A spring-loaded cap slides on the nose of a knife barrel. One small peg in the cap's wall guides it, stops it and lets it off by a twist. Distances are from the barrel's axis.
- Cap: aluminium, bore 33 mm, outside 39.7 mm, with a reamed 4 mm radial hole. The peg must not stand out of the cap, which passes through a 40 mm bore.
- Barrel nose: 32.9 mm, with slots 5.2 mm wide and floors at 13.6 mm.
- In the twist path a sprung 5 mm ball stands out to 15.1 mm. The peg must push it in by 0.8 mm, rising onto it smoothly, and stay beyond 14 mm to pass the ball's housing. The ball pushes back with up to 25 N.
- The spring holds the peg against the slot's end with 7.6 N; after 18 mm of travel the cap can snap back.
- Not to be removed in service. 300 a year.

The ball pushes the peg outward, so a plain pin could creep out of the cap. I give it a head on the inside and press it in from there; the head then bears on the cap's bore.

The shank is 4.03 mm in the 4 mm hole and ends 0.15 mm below the cap's surface. The head is 5 mm, which leaves 0.2 mm in the 5.2 mm slot. Its inner end lies 14.3 mm from the axis: that pushes the ball in by 0.8 mm, clears the ball's housing by 0.3 mm and the floor of the straight slots by 0.7 mm. A 30 degree cone round that end lets the ball ride up without catching.

Snapping back over 18 mm releases about 9.4 x 0.018 = 0.17 J, which the head takes on its side. Stainless 303 resists rust next to bare hands and turns cleanly from bar in one chucking.

The model, in CadQuery:

```python
"""Guide rivet, the peg. Its inner end is on z = 0, 14.3 mm from the barrel's axis, and z runs outward."""

import math
import cadquery as cq

SLIP = 0.03
RIVET_D = 4
RIVET_HEAD = 5
RIVET_R = 14.3
CAP_BORE = 33
RIVET_L, RIVET_END, RIVET_CONE = 5.4, 4, 30  # pressed in from inside up to its head, whose cone meets the catch's ball at 30 degrees
RIVET_HEAD_L = math.sqrt(CAP_BORE ** 2 - RIVET_HEAD ** 2) / 2 - RIVET_R
RIVET = [(RIVET_END, 0), (RIVET_HEAD, (RIVET_HEAD - RIVET_END) / 2 * math.tan(math.radians(RIVET_CONE))), (RIVET_HEAD, RIVET_HEAD_L),
         (RIVET_D + SLIP, RIVET_HEAD_L), (RIVET_D + SLIP, RIVET_L)]

rivet = (
    cq.Workplane("XZ")
    .polyline([(0, 0), *[(d / 2, z) for d, z in RIVET], (0, RIVET_L)])
    .close()
    .revolve(360, (0, 0), (0, 1))
    .faces(">Z")
    .edges()
    .chamfer(0.3)
)

result = rivet
```
